A gas valve ends in two face-seal connections, and this tubular end piece carries the sealing face. Take the weld face as zero.

- It is butt welded to a stub of 316L, 6.35 mm outside and 4.6 mm bore.
- At 21.85 mm a rounded ring, 7.85 mm in diameter at its crest, presses into a flat metal gasket.
- A union nut pulls it forward. The nut's back wall has a 9.1 mm bore and bears 4.8 mm behind the crest. Beyond that wall the nut is 12.9 mm inside.
- The nut goes on before welding, from the weld end, and must turn and slide freely.
- Vacuum to 10 bar, reactive vapours, Ra 0.15 µm or better inside.
- 10,000 a year.

Everything here is round about one axis, so I turn it from 316L bar, the same steel as the stub it is welded to. The bead and the bore are what the gas joint depends on, and both are then polished and electropolished.

The first 6.35 mm is plain tube with a 0.875 mm wall, equal to the stub's, so the weld needs no filler. Behind the collar the neck grows to 8.9 mm, which guides the nut's 9.1 mm bore with 0.2 mm of play. The collar is 12.65 mm across. It passes inside the nut's 12.9 mm core but not through its back wall, so the nut is captive once the piece is welded.

The bead is a ring of 1.2 mm radius that stands 0.4 mm above the end face, so the gasket meets the bead before anything else. The 4.6 mm bore runs through without a step.

The model, in CadQuery:

```python
"""Gland."""

import cadquery as cq

SPAN = 70.6
BREAK = 0.3
BLOCK = 26.9
GLAND_L = (SPAN - BLOCK) / 2
BORE, TUBE_D, TUBE_L, NECK_D = 4.6, 6.35, 6.35, 8.9
COLLAR_D, COLLAR_BACK, HEAD_D, HEAD_L = 12.65, 4.8, 11.4, 3
BEAD_CIRCLE, BEAD_H, BEAD_R = 7.85, 0.4, 1.2


def rod(d, z0, z1):
    return cq.Workplane("XY", origin=(0, 0, z0)).circle(d / 2).extrude(z1 - z0)


collar, head, face = GLAND_L - COLLAR_BACK, GLAND_L - HEAD_L, GLAND_L - BEAD_H

bead = (
    cq.Workplane("XZ")
    .moveTo(BEAD_CIRCLE / 2, GLAND_L - BEAD_R)
    .circle(BEAD_R)
    .revolve(360, (0, 0, 0), (0, 1, 0))
)

result = (
    rod(TUBE_D, 0, TUBE_L)
    .union(rod(NECK_D, TUBE_L, collar).faces("<Z").edges().chamfer(2 * BREAK))
    .union(rod(COLLAR_D, collar, head).faces("<Z").edges().chamfer(BREAK))
    .union(rod(HEAD_D, head, face).faces(">Z").edges().chamfer(BREAK))
    .union(bead)
    .cut(rod(BORE, 0, GLAND_L))
)
```
